Please design the right-hand thumb trigger on the front of a hand-held pipette. It starts each fill. Measure outward from the centre plane, up from the lower edge of the cover's opening, and forward from the circuit board.

- Opening: 13.4 mm high, from the centre plane round the side at 19.7 mm, where it reaches back to 4 mm. A second trigger keeps 0.25 mm beyond the centre plane.
- PC-ABS cover: inner face at 5.9 mm, outer at 7.9 mm. Sit flush.
- Switch: 10 mm out, 8.6 mm up, 4.3 mm tall. It clicks at 1.6 N after 0.3 mm and is solid at 0.8 mm.
- Cover's ledge: 5.35 mm forward, under the opening's top 1.5 mm.
- Two 1.5 mm pegs inside the cover, 3 and 7 mm out, 13.9 mm below the edge.

At most 3 N to click; a hard press must spare the switch. Wiped with ethanol or bleach. 10,000 a year.

The switch takes 1.6 N of the 3 N allowed, so the return spring must be weak. Injection-moulded PC-ABS makes cap, spring and switch nub one piece, and welds to a cover of the same material.

- **Leaf:** 8 mm wide, 1.15 mm thick and 12.2 mm long, from a welded pad with holes for the pegs. At 2,300 MPa it gives 3 x 2300 x 1.01 / (20.5³ - 8.3³) = 0.87 N/mm at the switch. The click comes 0.4 mm down, so the leaf adds 0.35 N.
- **Stop:** the cap's underside is 0.75 mm above the ledge. Turning about the leaf's middle, the nub then moves 0.6 mm, of which 0.1 mm is clearance. That is 0.2 mm past the click and 0.3 mm short of solid.
- **Heels:** two 1.6 mm posts near the leaf stand 0.4 mm off the board. A normal press lowers them 0.3 mm; a hard one lands them, which limits the leaf's bending.

The cap is 1.8 mm thick at the centre.

The part in CadQuery (millimetres):

```python
"""Right trigger. x runs outward from the centre plane, y up and z forward; the opening's lower edge is at y = 228.4, the board's front face at z = 3.6."""

import math
import cadquery as cq

WALL = 1.7
DRAFT = 1.5
SEAM = -1
NECK, DOOR = 212, 232.5
FACE, CEILING, EDGE_R = 11.5, 9.5, 1
NECK_ROW = (13.9, 12, FACE, 320, -15.9, 0.55)
HEAD_ROW = (20, DRAFT, FACE, 320, -18.2, 0.72)
SHOULDER = [(NECK, 0), (213.5, 0), (215, 0.03), (216.4, 0.15), (217.2, 0.36), (217.6, 0.6), (218.4, 0.82), (219.9, 0.96), (221.6, 1), (223.2, 1)]  # y, share of the way from neck to head
BACK = [(228, -18.3, 0.72), (DOOR, -18.4, 0.72), (238, -17.6, 0.73), (244, -16, 0.74), (251, -14.5, 0.74), (260, -13.8, 0.74), (270, -13.5, 0.74), (281, -13.3, 0.73), (287, -13.2, 0.725), (293, -13.1, 0.72)]  # y, rear, fullness
KEY_X = 10
TRIGGER_FROM, TRIGGER_TO, TRIGGER_NOTCH, TRIGGER_GAP = 228.4, 241.8, 7.6, 0.5
TRIGGER_DROP = 0.75  # to its ledge: the switch is then 0.2 past its click and 0.3 short of solid
TRIGGER_Y, LEAF_X, LEAF_W, LEAF_T, LEAF_Z, LEAF_ROOT, ANCHOR_L, PEG_D = 237, 5, 8, 1.15, 8.1, 216.5, 4, 1.5
TRIGGER_UNDER, NUB_GAP, HEEL_GAP, HEELS = CEILING + 0.2, 0.1, 0.4, [(x, TRIGGER_FROM + 1.2) for x in (2.5, 14)]
PEGS = [(LEAF_X + s * 2, LEAF_ROOT - ANCHOR_L / 2) for s in (-1, 1)]
BOARD_TOP = 3.6
SWITCH_H = 4.3
SWITCH_TOP = BOARD_TOP + SWITCH_H


def block(x0, x1, y0, y1, z0, z1):
    return cq.Workplane("XY", origin=(x0, y0, z0)).box(x1 - x0, y1 - y0, z1 - z0, centered=False)


def posts(places, d, z0, z1, taper=0.0):
    """Round posts or holes from z0, where they are d across, to z1."""
    return cq.Workplane("XY", origin=(0, 0, z0)).pushPoints(places).circle(d / 2).extrude(z1 - z0, taper=taper)


def section(y, side, lean, front, crown, rear, full):
    """The housing's outline at one height: a full back, leaning sides and a crowned front."""
    up_x, up_z = -math.sin(math.radians(lean)), math.cos(math.radians(lean))
    start_x, start_z = side, SEAM - (front - crown)
    along = start_x * up_x + start_z * up_z
    run = math.sqrt(along**2 - start_x**2 - start_z**2 + crown**2) - along
    edge_x, edge_z = side + up_x * run, SEAM + up_z * run
    pull = full * (SEAM - rear)
    hip_x, hip_z = side - up_x * pull, SEAM - up_z * pull
    return (
        cq.Workplane("XZ", origin=(0, y, 0))
        .moveTo(0, rear)
        .bezier([(side * full, rear), (hip_x, hip_z), (side, SEAM)], includeCurrent=True)
        .lineTo(edge_x, edge_z)
        .threePointArc((0, front), (-edge_x, edge_z))
        .lineTo(-side, SEAM)
        .bezier([(-hip_x, hip_z), (-side * full, rear), (0, rear)], includeCurrent=True)
        .close()
        .val()
    )


def housing():
    """Shoulders and head as one solid."""
    shoulder = [(y, *(a + (b - a) * share for a, b in zip(NECK_ROW, HEAD_ROW))) for y, share in SHOULDER]
    head = [(y, *HEAD_ROW[:4], rear, full) for y, rear, full in BACK]
    body = cq.Workplane(obj=cq.Solid.makeLoft([section(*row) for row in shoulder + head]))
    return (
        body.edges()
        .filter(lambda e: e.Center().z > FACE - 1 and e.BoundingBox().ylen > 1)
        .fillet(EDGE_R)
    )


def make_right_trigger():
    y0, y1, under = TRIGGER_FROM + 0.9, TRIGGER_TO - TRIGGER_GAP, TRIGGER_UNDER
    return (
        block(TRIGGER_GAP / 2, 21, y0, y1, TRIGGER_NOTCH + TRIGGER_DROP, 20)
        .cut(block(0, HEAD_ROW[0] - WALL, y0, y1, 0, under))
        .intersect(housing())
        .union(block(0.6, 16.2, TRIGGER_FROM + 0.3, y0 + 1.2, LEAF_Z, under + 0.2))
        .union(block(LEAF_X - LEAF_W / 2, LEAF_X + LEAF_W / 2, LEAF_ROOT, y0, LEAF_Z, LEAF_Z + LEAF_T))  # leaf hinge
        .union(block(LEAF_X - LEAF_W / 2, LEAF_X + LEAF_W / 2, LEAF_ROOT - ANCHOR_L, LEAF_ROOT, LEAF_Z, CEILING))  # welded pad, without its energy director
        .cut(posts(PEGS, PEG_D + 0.1, LEAF_Z, CEILING))
        .union(block(KEY_X - 1.6, KEY_X + 1.6, TRIGGER_Y - 0.5, TRIGGER_Y + 0.5, SWITCH_TOP + NUB_GAP, under))  # presses the switch
        .union(posts(HEELS, 1.6, LEAF_Z, BOARD_TOP + HEEL_GAP, taper=1))  # land on the board before a hard press harms the leaf
    )


result = make_right_trigger()
```
